A gas barbecue on a trolley stands on two hollow feet, front and rear. Each needs ballast inside that also carries its castors. One design must serve both feet, 8,000 a year.

Datum: middle of the underside of the foot's top skin; x along the foot, y across.

- Room inside: 617 × 47 mm, 41.5 mm deep. The skin is flat to x = ±60, then falls 13 mm towards the ends.
- Fixing: two M6 nuts in the skin at x = ±26.
- Castors mount 40.5 mm below the datum. Front: M8 stems, 15 mm long, at x = ±274. Rear: plates with M6 screws at x = ±243 and ±297.
- The rear foot also seats the end of an upright 8 mm door rod, 10 mm deep, at x = −53, y = −6.8. Rain must not stand there.
- Up to 400 N on one castor.
- At least 5 kg, used outdoors.

Ballast in a narrow foot wants a dense, cheap-to-shape solid, so this is a sand casting in iron, drilled, tapped and painted. It is 608 × 42 mm at the base and 40.5 mm high in the middle, with 2° of draft. A side view of 20,100 mm² × 41 mm × 7.2 g/cm³ gives 5.9 kg before drilling, about 5.8 kg after.

Only the middle 124 mm touches the skin. Beyond it the top steps down 3 mm and slopes to the ends, so a rough casting cannot rock on the foot's curve.

Both castor patterns are tapped in every casting, and so is the rod's seat drilled, which makes front and rear the same piece. A 4 mm hole drains the seat. It lies 3 mm off the rod's axis, at x = −56, because the rod's end rests on the seat's cone and would stop a hole on the axis, leaving rain in the 0.5 mm gap round the rod. Here the hole reaches 1 mm past the rod's side and opens into that gap. The two fixing holes are 6.6 mm, right through, for long M6 screws from below.

With 400 N on a front castor swivelled outward, which then touches the ground at x = 295, the weakest section, through the rod's seat, sees at most 400 × 233 / 9,100 mm³ = 10 MPa, little for cast iron.

CAD program (FreeCAD, mm):

```python
"""Foot weight. Heights are from the ground: the brief's datum is at z = 107.5."""

from math import cos, radians, tan
import FreeCAD as App
import Part
from FreeCAD import Vector

SIDES = (1, -1)
CLEAR6 = 6.6
FOOT_Y, FOOT_L, FOOT_W, FOOT_T = 225, 620, 50, 1.5
FOOT_END = 96
FOOT_TOP = 109
WEIGHT_Z, WEIGHT_BOLT_X, DRAIN_D = 67, 26, 4
DRAIN_OFF = 3  # from the axle's axis, so that the axle's end doesn't stop the drain
CASTOR_X = 274
FIXED_X = 270
CASTOR_HOLE = 27
CASTOR_TAPS = [(s * FIXED_X + e * CASTOR_HOLE, 0) for s in SIDES for e in SIDES]
POST_W = 86
DOOR_GAP = 3
DOOR_R, DOOR_CENTRE, DOOR_ARC, DOOR_EDGE_R = 292, -113, 53, 7
AXLE_D = 8
AXLE_SEAT = 10
DOOR_X = POST_W / 2 + DOOR_GAP
DOOR_APEX = DOOR_CENTRE + DOOR_R / cos(radians(DOOR_ARC))  # where the end tangents meet
DOOR_Y = (DOOR_APEX - DOOR_X) / tan(radians(DOOR_ARC))
AXLE_X, AXLE_Y = DOOR_X + DOOR_EDGE_R, DOOR_Y - DOOR_EDGE_R / tan(radians(DOOR_ARC / 2))
FOOT_AXLE = (-AXLE_X, FOOT_Y - AXLE_Y)
AXLE_Z = FOOT_TOP - FOOT_T - AXLE_SEAT


def profile_face(points):
    """A face in the XZ plane, from (x, z) corners."""
    corners = [Vector(x, 0, z) for x, z in points]
    return Part.Face(Part.makePolygon(corners + corners[:1]))


def turned(origin, *profile):
    """A solid about a vertical axis through origin, from (radius, z) corners."""
    solid = profile_face(profile).revolve(Vector(0, 0, 0), Vector(0, 0, 1), 360)
    return solid.translated(Vector(*origin))


def rounded_outline(x, y, r, z):
    """A closed wire at height z, with corners of radius r centred on (+-x, +-y)."""
    centres = [(x, y), (-x, y), (-x, -y), (x, -y)]
    arcs = [
        Part.makeCircle(r, Vector(cx, cy, z), Vector(0, 0, 1), 90 * i, 90 * (i + 1))
        for i, (cx, cy) in enumerate(centres)
    ]
    edges = []
    for arc, following in zip(arcs, arcs[1:] + arcs[:1]):
        edges += [arc, Part.makeLine(arc.Vertexes[-1].Point, following.Vertexes[0].Point)]
    return Part.Wire(edges)


def weight_casting():
    seat = FOOT_TOP - FOOT_T
    corner_r = 8
    x, y = (FOOT_L - 12) / 2 - corner_r, (FOOT_W - 8) / 2 - corner_r
    inset = (seat - WEIGHT_Z) * tan(radians(2))
    body = Part.makeLoft(
        [rounded_outline(x, y, corner_r, WEIGHT_Z), rounded_outline(x, y, corner_r - inset, seat)],
        True,  # solid
        True,  # ruled
    )
    slope = profile_face(
        [(62, seat), (72, seat - 3), (FOOT_L / 2, FOOT_END - 5), (FOOT_L / 2, seat + 1), (62, seat + 1)]
    )
    slope = slope.translated(Vector(0, -FOOT_W, 0)).extrude(Vector(0, 2 * FOOT_W, 0))
    return body.cut(slope).cut(slope.mirror(Vector(0, 0, 0), Vector(1, 0, 0)))


def drill(diameter, points):
    """Cylinders through the whole height of the weight."""
    height = FOOT_TOP - FOOT_T - WEIGHT_Z + 2
    return [Part.makeCylinder(diameter / 2, height, Vector(x, y, WEIGHT_Z - 1)) for x, y in points]


axle_seat = turned(
    (*FOOT_AXLE, AXLE_Z),
    (0, -0.3 * AXLE_D), (AXLE_D / 2 + 0.5, 0.3), (AXLE_D / 2 + 0.5, AXLE_SEAT), (0, AXLE_SEAT),
)

holes = (
    drill(CLEAR6, [(s * WEIGHT_BOLT_X, 0) for s in SIDES])
    + drill(8, [(s * CASTOR_X, 0) for s in SIDES])  # M8, for the swivel castors
    + drill(6, CASTOR_TAPS)  # M6, for the fixed ones
    # drains the seat of the door's axle, through the gap round it
    + drill(DRAIN_D, [(FOOT_AXLE[0] - DRAIN_OFF, FOOT_AXLE[1])])
)

result = weight_casting().cut(axle_seat)
for hole in holes:
    result = result.cut(hole)
result = result.removeSplitter()
Part.show(result)
```
